Two magnetic encoders in a robot joint are read from opposite sides of one plate, which also holds the brake's solenoid. Angles count round the joint's axis.

- Supports: four M3 studs on a 96 mm circle, at 45°, 135° and so on; housing bore Ø109.7.
- Readers: one on each face, between 17 and 36 mm radius, centred at 270°. Two M2 screws, at 32 mm radius and 20° either side, clamp both. Their leads leave outward.
- Each reader must stay 0.6 mm from its ring.
- Plastic bush: Ø20, 3 mm long, in the centre.
- Solenoid: M8 x 0.75 nose, 3 mm long, at 31.5 mm radius and 205°; it pulls with a few newtons.
- Cables passing: a 4 mm bundle at 0°, 52.5 mm radius; three 2.1 mm motor leads at 90°, 37.5 mm radius.

Yearly number: 6,000.

A steel plate would draw the field of the magnetic rings, so this one is aluminium 5052. The outline is laser cut from 3 mm sheet; the holes that need accuracy are drilled, reamed or tapped afterwards.

Three millimetres match the bush and the solenoid's nose, and give the M8 x 0.75 thread four turns. Flat sheet also keeps the two reader faces parallel, which the 0.6 mm gaps depend on.

The plate is Ø104, almost 3 mm clear of the housing. Three notches let the cables by: 16 mm wide at 0° for the bundle, 10 mm wide and cut in to 33.5 mm radius at 90° for the motor leads, and 16 mm wide at 270° for the readers' own leads. The stud holes are 3.4 mm, so the plate can centre itself by its bush before it is tightened.

The part in CadQuery (millimetres):

```python
"""Large encoder plate."""

import math
import cadquery as cq

CLEARANCE = {2: 2.4, 3: 3.4, 4: 4.5}
NOTCH_CORNER = 3.5  # of the cable ways
PLATE_THICK = 3
MOTOR_LEADS_AT = 90
READER_SCREWS = 20
SOLENOID_NOSE = 8


class LARGE:
    """One size of joint module. z runs along the joint's axis toward the cap, x along the branch."""

    cap_screws = 4
    post_circle = 48
    sleeve = 46
    # inside of the housing
    window = (-10, 24, 18)
    # motor, brake, encoders and drive
    plate = 52
    reader = (17, 36, 270)
    tube = (18, 15)
    pin = (31.5, 205)
    lead_hole = (37.5, 8)


def polar(r, angle):
    return r * math.cos(math.radians(angle)), r * math.sin(math.radians(angle))


def spaced(count):
    """Evenly spaced angles that straddle the x axis."""
    return [(k + 0.5) * 360 / count for k in range(count)]


def circle_of(r, count):
    return [polar(r, a) for a in spaced(count)]


def notch(angle, inner, wide, outer):
    """Cable way cut in from a disc's edge."""
    return (
        cq.Workplane("XY")
        .box(2 * (outer - inner), wide, PLATE_THICK, centered=(True, True, False))
        .edges("|Z")
        .fillet(min(NOTCH_CORNER, wide / 2 - 0.5))
        .translate((outer, 0, 0))
        .rotate((0, 0, 0), (0, 0, 1), angle)
    )


def bus_way(s):
    return 0, s.sleeve - 1.5, s.window[2] - 2


def plate_ways(s):
    return [bus_way(s), (MOTOR_LEADS_AT, s.lead_hole[0] - s.lead_hole[1] / 2, s.lead_hole[1] + 2), (s.reader[2], s.reader[1] + 1.5, 16)]


def reader_screws(s):
    return [polar(s.reader[1] - 4, s.reader[2] + side * READER_SCREWS) for side in (-1, 1)]


s = LARGE

plate = cq.Workplane("XY").circle(s.plate).extrude(PLATE_THICK)
for angle, inner, wide in plate_ways(s):
    plate = plate.cut(notch(angle, inner, wide, s.plate))

result = (
    plate.faces(">Z").workplane(origin=(0, 0, 0))
    .hole(s.tube[0] + 2)
    .pushPoints(circle_of(s.post_circle, s.cap_screws))
    .hole(CLEARANCE[3])
    .pushPoints(reader_screws(s))
    .hole(CLEARANCE[2])
    .pushPoints([polar(*s.pin)])
    .hole(SOLENOID_NOSE)
)
```
